A toothed belt pulls the print head of a 3D printer along a 20 × 20 slotted beam, and each belt end needs a fixing to the head. The lower run lies inside the beam's bottom slot, 5.6 to 7.0 below the beam's centre; the belt is 6 wide and centred. A ferrule 8 long, 7 × 2.4 in section, is already crimped on its end. The slot's mouth is 6.2 wide. Above its 1.8 lips it opens to 11, and its floor is 3.8 below centre and 5.5 wide, with sides that slope from it at 45°. The head's plate stands 14.5 in front of the beam's centre, and two M3 screws come through it 15 below centre, 6 apart along the beam. Belt tension and drive together pull with 50 N. The fixing has to go on after the belt is laid in. Yearly need: 20,000.

The ferrule is wider than the belt, so a fork that lets the belt through and stops the ferrule needs no clamping screw. The fork is open to the rear: it is pushed onto the belt beyond the beam's end and then slid in along the slot. The fork is 1.6 high, which leaves the belt 0.1 above and 0.1 below: an extruded gap varies by 0.1 or more, so in a fork of just the belt's thickness, 1.4, the belt would jam on many clamps. The ferrule still bears on 0.4 on either side, and the wing keeps 0.6 at its thinnest, where 50 / (0.6 × 12) = 7 N/mm² is little.

The neck has to pass a 6.2 mouth and is 5.3 wide, less than the belt. The metal that closes the fork in front of the belt therefore goes into a wing inside the slot, where there is room for 1.35 of it. Below the beam an arm 6 high reaches forward to the plate.

Every feature but the threads runs along the beam, so the part is a 12 mm slice of its own 6063 extrusion, tapped M3 7 deep in two places. The pull's lever of 14.5 loads a screw with about 50 × 14.5 / 6 = 120 N, which M3 bears easily.

The part in build123d (millimetres):

```python
"""Belt clamp. It is forked on the belt beyond the beam's end and slides into the lower slot, where the ferrule bears on it; y and z count from the beam's middle."""

import math
from build123d import *

BACK = (0, 1, 0)
ON_BASE = (Align.CENTER, Align.CENTER, Align.MIN)
PITCH = {2: 0.4, 3: 0.5, 4: 0.7, 5: 0.8, 6: 1}  # ISO coarse threads
CELL = 20
HALF = CELL / 2
SLOT_MOUTH = 6.2
SLOT_LIP, SLOT_DEEP = 1.8, 6.2
WHEEL_RIB = 1
BEARING_625 = (5, 16, 5)
WHEEL_FACE = WHEEL_RIB / 2 + BEARING_625[2]
SPACER_L = 9
STAND = WHEEL_FACE + SPACER_L  # from the beam's middle to the head's plate
PULLEY_D = 12.22
BELT_W = 6
BELT_T = 1.4
BELT_IN = PULLEY_D / 2
BELT_OUT = BELT_IN + BELT_T
BELT_RISE = 0.5
CLAMP_L = 12
CLAMP_Z = -15
CLAMP_ARM = 6
CLAMP_TAP = 7
CLAMP_SCREWS = (-3, 3)


def seat(point, way, x=None):
    """A place whose z axis points along way."""
    return Plane(origin=point, z_dir=way, x_dir=x).location


def along(x):
    """A sketch plane for y and z, which extrudes toward the right."""
    return Plane.YZ.offset(x)


def outline(*corners, mode=Mode.ADD):
    """Adds a polygon to the sketch; a third number is that corner's radius."""
    face = Face(Wire.make_polygon([corner[:2] for corner in corners]))
    for x, y, radius in (corner for corner in corners if len(corner) == 3):
        face = face.fillet_2d(radius, [min(face.vertices(), key=lambda v: math.hypot(v.X - x, v.Y - y))])
    add(face, mode=mode)


def drill(points, way, diameter, depth):
    with Locations(*(seat(point, way) for point in points)):
        Cylinder(diameter / 2, depth, align=ON_BASE, mode=Mode.SUBTRACT)


def tap(points, way, size, depth):
    """Blind threads, drilled three pitches deeper."""
    drill(points, way, size, depth)
    drill(points, way, size - PITCH[size], depth + 3 * PITCH[size])


neck, jaw, wing, sole = SLOT_MOUTH / 2 - 0.45, SLOT_DEEP - HALF - 0.4, 4.4, SLOT_LIP - HALF + 0.35
inner, outer, back = BELT_RISE - BELT_IN + 0.1, BELT_RISE - BELT_OUT - 0.1, -BELT_W / 2 - 0.05  # the belt has play in the fork, whose height varies
top, bottom = CLAMP_Z + CLAMP_ARM / 2, CLAMP_Z - CLAMP_ARM / 2
with BuildPart() as clamp:
    with BuildSketch(along(0)):
        outline((-STAND, bottom), (neck, bottom), (neck, outer), (back, outer), (back, inner), (neck, inner), (neck, jaw), (-neck, jaw),
                (-wing, jaw - wing + neck), (-wing, sole), (-neck, sole), (-neck, top), (-STAND, top))
    extrude(amount=CLAMP_L / 2, both=True)
    tap([(x, -STAND, CLAMP_Z) for x in CLAMP_SCREWS], BACK, 3, CLAMP_TAP)

result = clamp.part
```
